Each end of a greenhouse robot has an upright cabinet for its electrics. Please design the cabinet's left wall, with the front corner. Datum: the cabinet's middle plane, its bottom edge and its back face.

The cabinet is 721 mm high and 305 deep. The robot's leg stands 266 mm from the middle plane, with a 10 mm spacer in front of it. Floor and lid have flanges 29 mm deep inside the wall and deeper ones behind the front. The back has a 32 mm flange, broken at 85 and 315 mm up, where two frame bars end. Each bar's M8 screw comes through leg, spacer and wall, 44 mm from the back. M6 screws go out into the leg at the same heights, 260 mm from the back.

The removable front panel ends 187 mm from the middle plane. Leave an air slot of at least 15 mm beside it, and hold the drip gutter that stands behind the slot.

Frame loads pass through the bars. Condensation drips; hands touch the edges. 100 a year.

Nothing heavy hangs on this wall, but it is clamped between frame bar and leg and has to stay flat, so I use 3 mm 5052 sheet. Wall and front corner are one piece with a single bend. That leaves no seam at the corner for drips to enter.

The outer face lies 256 mm from the middle plane, against the spacer. The front return is 52 mm wide and ends at 204, which leaves a 17 mm air slot beside the panel.

Fourteen rivets hold it: six along the back's flange, four into the edges of floor and lid, and four in the front return, two of which also take the gutter. Rivets suit seams that stay shut, since the front panel gives the way in. The frame's screws get plain holes, 9 mm for M8 and 6.6 for M6.

At 721 mm it is brushed along its edges, which takes off the burr and leaves a 0.3 mm break for hands and paint, and then powder-coated.

CAD program (OpenSCAD, mm):

```openscad
/*
Left tower side: the cabinet's left wall, seen from its front.

x = 0 is the cabinet's middle plane. y and z count from the ground under the robot's middle: the cabinet's bottom edge
is at z = 375, its back face at y = -440, and its front lies toward -y. The wall is drawn on +x and mirrored at the end.
*/

$fn = 96;

SHEET = 3;
THICK_SHEET = 4;
THIN_SHEET = 2;
RIVET_HOLE = 5.2;
EDGE_BREAK = 0.3;  // on the cut edges, for the hands and for the coat
FOAM_FITTED = 2;
LEG_X = 266;  // inner face of a leg
LEG_OUT = LEG_X + SHEET;
BELLY_Z = 375;
CASE_X = 331;  // outer face of the case beyond the leg; here it only sets where the M8 screws' heads sit
TOWER_X = 256;
TOWER_Y = 745;
ROOF_Z = 1100;
TOWER_TOP = ROOF_Z - THIN_SHEET - FOAM_FITTED;
BULKHEAD_Y = 440;
POST_X = 204;
SPACER_L = CASE_X - THICK_SHEET - LEG_OUT;
LEG_POST_Y = 484;
CROSS_Z = [460, 690];
TOWER_SCREW_Y = 700;
M6_CLEARANCE = 6.6;
M8_CLEARANCE = 9;
TOWER_MID = (BELLY_Z + TOWER_TOP) / 2;
TOWER_ROWS = [TOWER_MID - 310, TOWER_MID + 310];

PORTAL_SCREWS = [for (z = CROSS_Z) [LEG_OUT + SPACER_L, -LEG_POST_Y, z]];
TOWER_CORNER = [for (z = TOWER_ROWS) [214, -TOWER_Y, z]];
GUTTER_RIVETS = [for (z = TOWER_ROWS) [238, -TOWER_Y, z]];
TOWER_EDGE = [for (y = [-700, -510], z = [BELLY_Z + 18, TOWER_TOP - 18]) [TOWER_X, y, z]];
TOWER_SEAM = [for (z = [428, 500, 650, 760, 900, 1040]) [TOWER_X, -BULKHEAD_Y - 20, z]];
TOWER_LEG = [for (z = CROSS_Z) [TOWER_X - SHEET, -TOWER_SCREW_Y, z]];

// Directions in which the holes run from the fasteners' heads
TO_BACK = [-90, 0, 0];
TO_MIDDLE = [0, -90, 0];
TO_OUTSIDE = [0, 90, 0];

eps = 0.01;

// A round hole under each fastener of the row.
module bore(points, way, d, length)
    for (p = points)
        translate(p) rotate(way) translate([0, 0, -eps])
            cylinder(d = d, h = length + 1 + eps);

// Plan of everything that lies at least this deep behind the wall's outer face; "over" runs it past the free ends.
module behind(depth, over = 0)
    hull() {
        translate([TOWER_X - 2 * SHEET, -TOWER_Y + 2 * SHEET])
            circle(2 * SHEET - depth);
        translate([POST_X - over, -TOWER_Y + depth])
            square([1, TOWER_Y - BULKHEAD_Y - depth + over]);
        translate([POST_X - over, -BULKHEAD_Y + over - 1])
            square([TOWER_X - depth - POST_X + over, 1]);
    }

// Outer skin, with its top and bottom edges broken
module outer_block()
    hull() {
        translate([0, 0, BELLY_Z + EDGE_BREAK])
            linear_extrude(TOWER_TOP - BELLY_Z - 2 * EDGE_BREAK) behind(0);
        translate([0, 0, BELLY_Z])
            linear_extrude(TOWER_TOP - BELLY_Z) behind(EDGE_BREAK);
    }

// Room inside the bend, flared at top and bottom to break the inner edges
module inner_room() {
    translate([0, 0, BELLY_Z - 1])
        linear_extrude(TOWER_TOP - BELLY_Z + 2) behind(SHEET, 1);
    translate([0, 0, TOWER_MID])
        for (m = [0, 1])
            mirror([0, 0, m])
                translate([0, 0, (TOWER_TOP - BELLY_Z) / 2])
                    hull() {
                        translate([0, 0, -EDGE_BREAK])
                            linear_extrude(eps) behind(SHEET, 1);
                        translate([0, 0, EDGE_BREAK])
                            linear_extrude(eps) behind(SHEET - 2 * EDGE_BREAK, 1);
                    }
}

// Breaks the upright edges at the two free ends
module end_breaks()
    translate([0, 0, BELLY_Z - 1])
        linear_extrude(TOWER_TOP - BELLY_Z + 2)
            for (p = [
                [POST_X, -TOWER_Y], [POST_X, -TOWER_Y + SHEET],
                [TOWER_X, -BULKHEAD_Y], [TOWER_X - SHEET, -BULKHEAD_Y]
            ])
                translate(p) circle(EDGE_BREAK, $fn = 4);

module tower_side()
    difference() {
        outer_block();
        inner_room();
        end_breaks();
        bore(TOWER_CORNER, TO_BACK, RIVET_HOLE, 6);
        bore(GUTTER_RIVETS, TO_BACK, RIVET_HOLE, 8);
        bore(TOWER_EDGE, TO_MIDDLE, RIVET_HOLE, 6);
        bore(TOWER_SEAM, TO_MIDDLE, RIVET_HOLE, 6);
        bore(TOWER_LEG, TO_OUTSIDE, M6_CLEARANCE, 20);
        bore(PORTAL_SCREWS, TO_MIDDLE, M8_CLEARANCE, 90);
    }

mirror([1, 0, 0]) tower_side();
```
